This bowl holds the fire of a round charcoal grill. Datum: centre of the rim plane, z up; angles run round the axis.

- Lid: rests on the rim; its skirt has a 439 mm bore and is 8 mm deep.
- Cooking grate: 410 mm across, 6 mm thick, wholly below the rim but for its two wire handles, which stand 36 mm above it.
- Charcoal grate: 322 mm across, at least 80 mm lower.
- Damper: a 100 mm flat disc under the floor on an M5 screw, with three 25 mm holes at 32 mm radius.
- Leg sockets welded on outside, round their rims; the legs are held in them by M6 screws with 18 mm washers inside the bowl: one at 180°, radius 98.5, z −142, leaning 20°; two at ±60°, radius 109.5, z −139, leaning 14°.
- Side handles: M4 screws at z −36, at ±15° and 180 ± 15°.
- Load: 40 N on the upper grate, 15 N on the lower.
- Burning charcoal inside, rain outside.
- 50,000 a year, at low cost and mass.

Fire and rain together call for vitreous enamel, and cost and mass for thin steel: 0.5 mm DC01EK, blanked, drawn, restruck, trimmed and pierced. Draw dies pay at 50,000 a year. The leg sockets are welded on before the enamel, which a later weld would burn off. Enamel needs soft corners, so none in the profile is tighter than 1.5 mm.

The sheet itself carries both grates. The upper ledge lies 8.5 mm below the rim and leaves the 410 mm grate 2.5 mm of play all round. The lower one is 92 mm further down. The rim ends in a lip turned down 6 mm, 436 mm across, which centres the lid with 1.5 mm to spare each side.

The floor, 152 mm down, is flat past the damper's edge, so the disc can seal. Its three air holes match the disc's. Where the legs screw on, small flats are pressed out square to each leg, about 22 mm wide for the 18 mm washers. Shallow flats, 0.4 mm deep, seat the side handles.

The part in CadQuery (millimetres):

```python
"""Bowl."""

from math import acos, cos, degrees, radians, sqrt, tan
import cadquery as cq

M4_CLEAR, M5_CLEAR, M6_CLEAR = 4.5, 5.5, 7


def pos(x, y, z):
    return cq.Location((x, y, z))


def turned(azimuth):
    """A frame turned about the z axis."""
    return cq.Location((0, 0, 0), (0, 0, 1), azimuth)


def on_arc(arc, z):
    """The point (r, z) at height z on an arc (r and z of its centre, radius)."""
    return arc[0] + sqrt(arc[2] ** 2 - (z - arc[1]) ** 2), z


def normal_to(arc, z, azimuth):
    """A frame on the surface that the arc sweeps: z points out of it, x runs downhill."""
    return turned(azimuth) * cq.Location((on_arc(arc, z)[0], 0, z), (0, 1, 0), degrees(acos((z - arc[1]) / arc[2])))


RIM_Z, SHELL_T = 585, 0.5
WALL = (42, -5, 154)
BELLY = (20, 65, 220)
LIP_R, LIP_H = 218, 6  # the bowl's turned-down lip, on which the lid's skirt centres; both edges lie open to the enamel
COOK_LEDGE_Z = -9  # ledge of the cooking grate
COAL_LEDGE_Z, FLOOR_Z = -101, -152
# r, z, radius of the corner, radius of the arc to the next point
BOWL_PROFILE = [(-10, FLOOR_Z, 0, 0), (*on_arc(BELLY, FLOOR_Z), 20, -BELLY[2]), (*on_arc(BELLY, -109), 4, 0), (155.5, COAL_LEDGE_Z, 2, 0),
                (*on_arc(WALL, COAL_LEDGE_Z), 3, -WALL[2]), (*on_arc(WALL, COOK_LEDGE_Z), 2.5, 0), (208, COOK_LEDGE_Z, 2.5, 0),
                (208.5, -SHELL_T, 2, 0), (LIP_R - SHELL_T, -SHELL_T, 1.5, 0), (LIP_R - SHELL_T, -LIP_H, 0, 0), (235, -LIP_H, 0, 0),
                (235, 20, 0, 0), (-10, 20, 0, 0)]
AIR_HOLE_D = 25
AIR_HOLE_R = 32
AIR_HOLES = [turned(azimuth) * pos(AIR_HOLE_R, 0, 0) for azimuth in (60, 180, 300)]
POST_D = 14
POST_Z = -36
POST_AZIMUTH = 15
POST_FLAT = 0.4
POST_ROOTS = [normal_to(WALL, POST_Z, side * POST_AZIMUTH) * pos(0, 0, -POST_FLAT) for side in (1, -1)]
WALL_HOLES = [turned(turn) * root for turn in (0, 180) for root in POST_ROOTS]
DISH_Z = 343
HOOK_R = 145
TUBE_D = 19
PLAIN_LEAN, WHEEL_LEAN, WHEEL_AZIMUTH = 20, 14, 60
PLAIN_SEAT_Z, WHEEL_SEAT_Z, LEG_SEAT_R = 443, 446, 12  # flats in the bowl's floor


def leg_radius(lean, z):
    return HOOK_R - TUBE_D / 2 / cos(radians(lean)) + (DISH_Z - z) * tan(radians(lean))


def leg_frame(azimuth, lean, z):
    """A frame on a leg's axis at height z: z points up the leg, x outward."""
    return turned(azimuth) * cq.Location((leg_radius(lean, z), 0, z), (0, 1, 0), -lean)


LEG_SEATS = [leg_frame(180, PLAIN_LEAN, PLAIN_SEAT_Z), *(leg_frame(side * WHEEL_AZIMUTH, WHEEL_LEAN, WHEEL_SEAT_Z) for side in (1, -1))]
FLOOR_SEATS = [pos(0, 0, -RIM_Z) * seat * cq.Location((0, 0, 0), (1, 0, 0), 180) for seat in LEG_SEATS]


def placed(body, places):
    """Copies of the body, one at each place."""
    return cq.Workplane().newObject([body.val().moved(place) for place in places])


def form(profile, inset=0):
    """The body of revolution over which a sheet is drawn: its outer face, or with inset its inner one."""
    outline = cq.Workplane("XY").moveTo(*profile[0][:2])
    for a, b in zip(profile, profile[1:]):
        outline = outline.radiusArc(b[:2], a[3]) if a[3] else outline.lineTo(*b[:2])
    face = cq.Face.makeFromWires(outline.close().val())
    for r, z, radius, _ in profile:
        if radius:
            corner = min(face.Vertices(), key=lambda v: (v.Center() - cq.Vector(r, z, 0)).Length)
            face = face.fillet2D(radius, [corner])
    wire = face.outerWire()
    if inset:
        wire = wire.offset2D(-inset)[0]

    # stand the section up and end it at the axis
    edges = []
    for edge in wire.Edges():
        start, end = [v.Center() for v in edge.Vertices()]
        start, middle, end = [cq.Vector(max(p.x, 0), 0, p.y) for p in (start, edge.positionAt(0.5), end)]
        if edge.geomType() == "LINE":
            edges.append(cq.Edge.makeLine(start, end))
        else:
            edges.append(cq.Edge.makeThreePointArc(start, middle, end))
    section = cq.Wire.assembleEdges(edges)
    return cq.Workplane("XZ").add(section).toPending().revolve(360, (0, 0, 0), (0, 1, 0))


def seated(body, places, radius, inset):
    """The body with a flat round seat pressed out at each place."""
    seat = form([(-10, -12, 0, 0), (radius + 12, -12, 0, 0), (radius, 0, 2.5, 0), (-10, 0, 0, 0)], inset)
    # the only free-form edges are those where the seats meet the body
    return body.union(placed(seat, places)).edges("%BSPLINE").fillet(2 + inset)


def bowl_form(inset=0):
    body = seated(form(BOWL_PROFILE, inset), FLOOR_SEATS, LEG_SEAT_R, inset)
    flat = cq.Workplane("XY").circle(POST_D).extrude(2)
    return body.cut(placed(flat, [hole * pos(0, 0, -inset) for hole in WALL_HOLES]))


BOWL_HOLES = [(pos(0, 0, FLOOR_Z), M5_CLEAR), *((pos(0, 0, FLOOR_Z) * at, AIR_HOLE_D) for at in AIR_HOLES),
              *((at, M6_CLEAR) for at in FLOOR_SEATS), *((at, M4_CLEAR + 0.5) for at in WALL_HOLES)]

bowl = bowl_form().cut(bowl_form(SHELL_T))
bowl = bowl.intersect(cq.Workplane("XY", origin=(0, 0, 1)).circle(LIP_R).extrude(FLOOR_Z - 2))
for place, d in BOWL_HOLES:
    bowl = bowl.cut(placed(cq.Workplane("XY").circle(d / 2).extrude(2, both=True), [place]))

result = bowl
```
